Design the block that takes heat from a network chip into a heat pipe. Two per router, 40,000 a year; the hotter chip gives 11 W.

Datum: centre of the block's contact face, z up, in mm.

- Chips are 23 or 27 square, with a 20 x 20 thermal pad between chip and block.
- The heat pipe, 6 in diameter, runs along y over the centre with its axis at z 5.5. It is bonded on.
- Four shoulder screws, 4 in diameter, stand at x ±25, y ±16. The undersides of their heads are at z 7.7.
- Under each head sits a spring of 6 outside diameter, 9 long when free, 2.7 N/mm.
- Total force on the chip: 30 to 60 N.
- The pipe's far end is fixed to the case, so the block must be able to shift 0.5 along y either way.

The springs set the plate's thickness. At 2.5 mm they are squeezed from 9 to 5.2 mm, about 10 N each and 41 N in all, in the middle of the range.

Four arms reaching out to the screws, a ridge and a groove in one piece suit die casting, in A380 aluminium. Only the contact face is milled, since it must be flat.

The body is 28 x 42 mm, so it covers the larger chip. A ridge 14 mm wide rises to the pipe's axis and holds it in a half-round groove of 6.1 mm, with 2.45 mm of metal between pipe and contact face. The groove runs the full 42 mm, for a long bond.

The arms are 10 mm wide and end in slots along y. At their narrowest these are 4.3 x 5.3 mm, which lets the block shift 0.65 mm each way. Outer walls have 3° of draft.

The part in FreeCAD (millimetres):

```python
"""Heat spreader."""

import math

import FreeCAD as App
import Part
from FreeCAD import Vector

ARMS, ARM_W = (25, 16), 10
PLATE_T = 2.5
SHOULDER_HOLE = 4.5
FLOAT = 1
SPREADER_W, SPREADER_L, SPREADER_H, RIDGE_W, DRAFT = 28, 2 * ARMS[1] + ARM_W, 5.5, 14, 3
GROOVE = 6.1


def drafted(corners, height, draft):
    """Solid that narrows from z = 0 upwards.

    The corners run counterclockwise, each as x, y, radius and the directions
    of the outward normal before and after it. Inner corners have no radius.
    """

    def point(corner, angle, z):
        x, y, r = corner[:3]
        r -= z * math.tan(math.radians(draft))
        a = math.radians(angle)
        return Vector(x + r * math.cos(a), y + r * math.sin(a), z)

    faces, bottom, top = [], [], []
    for corner, following in zip(corners, corners[1:] + corners[:1]):
        x, y, r, start, end = corner
        first = min(start, end)
        slant = Part.LineSegment(point(corner, first, 0), point(corner, first, height)).toShape()
        faces.append(slant.revolve(Vector(x, y, 0), Vector(0, 0, 1), abs(end - start)))

        a, b = point(corner, end, 0), point(following, following[3], 0)
        c, d = point(following, following[3], height), point(corner, end, height)
        faces.append(Part.Face(Part.makePolygon([a, b, c, d, a])))

        if r > 0:
            bottom.append(Part.Arc(point(corner, start, 0), point(corner, (start + end) / 2, 0), a).toShape())
        bottom.append(Part.LineSegment(a, b).toShape())
        top.append(Part.Arc(point(corner, start, height), point(corner, (start + end) / 2, height), d).toShape())
        top.append(Part.LineSegment(d, c).toShape())

    faces += [Part.Face(Part.Wire(bottom)), Part.Face(Part.Wire(top))]
    return Part.makeSolid(Part.Shell(faces))


# the plate's outline at z = 0, from a quarter of it
angle = math.degrees(math.atan2(ARMS[1], ARMS[0]))
arm_y = SPREADER_W / 2 * ARMS[1] / ARMS[0]  # the arm's middle at the blank's side
arm_dy = ARM_W / 2 / math.cos(math.radians(angle))
quarter = [
    (SPREADER_W / 2, arm_y - arm_dy, 0, 0, angle - 90),
    (ARMS[0], ARMS[1], ARM_W / 2, angle - 90, angle + 90),
    (SPREADER_W / 2, arm_y + arm_dy, 0, angle + 90, 0),
    (SPREADER_W / 2 - 3, SPREADER_L / 2 - 3, 3, 0, 90),
]
half = quarter + [(-x, y, r, 180 - end, 180 - start) for x, y, r, start, end in reversed(quarter)]
outline = half + [(-x, -y, r, start + 180, end + 180) for x, y, r, start, end in half]
plate = drafted(outline, PLATE_T, DRAFT)

sections = []
for z in (0, SPREADER_H):
    inset = z * math.tan(math.radians(DRAFT))
    x, y = RIDGE_W / 2 - inset, SPREADER_L / 2 - inset
    sections.append(
        Part.makePolygon([Vector(-x, -y, z), Vector(x, -y, z), Vector(x, y, z), Vector(-x, y, z), Vector(-x, -y, z)])
    )
ridge = Part.makeLoft(sections, True, True)

spreader = plate.fuse(ridge).removeSplitter()
roots = []
for edge in spreader.Edges:
    c = edge.CenterOfMass
    if abs(c.x) < RIDGE_W / 2 and abs(c.y) < 1 and abs(c.z - PLATE_T) < 0.1:
        roots.append(edge)
spreader = spreader.makeFillet(1, roots)  # the ridge's roots

groove = Part.makeCylinder(GROOVE / 2, SPREADER_L, Vector(0, -SPREADER_L / 2, SPREADER_H), Vector(0, 1, 0))

hole_r = (SHOULDER_HOLE + 0.2) / 2
hole = drafted(
    [(0, FLOAT / 2, hole_r, 0, 180), (0, -FLOAT / 2, hole_r, 180, 360)],
    PLATE_T,
    1.5 * DRAFT,
)
hole.rotate(Vector(0, 0, 0), Vector(1, 0, 0), 180)  # narrows downwards
holes = [hole.translated(Vector(x, y, PLATE_T)) for x in (-ARMS[0], ARMS[0]) for y in (-ARMS[1], ARMS[1])]

result = spreader.cut(groove).cut(holes)
Part.show(result)
```
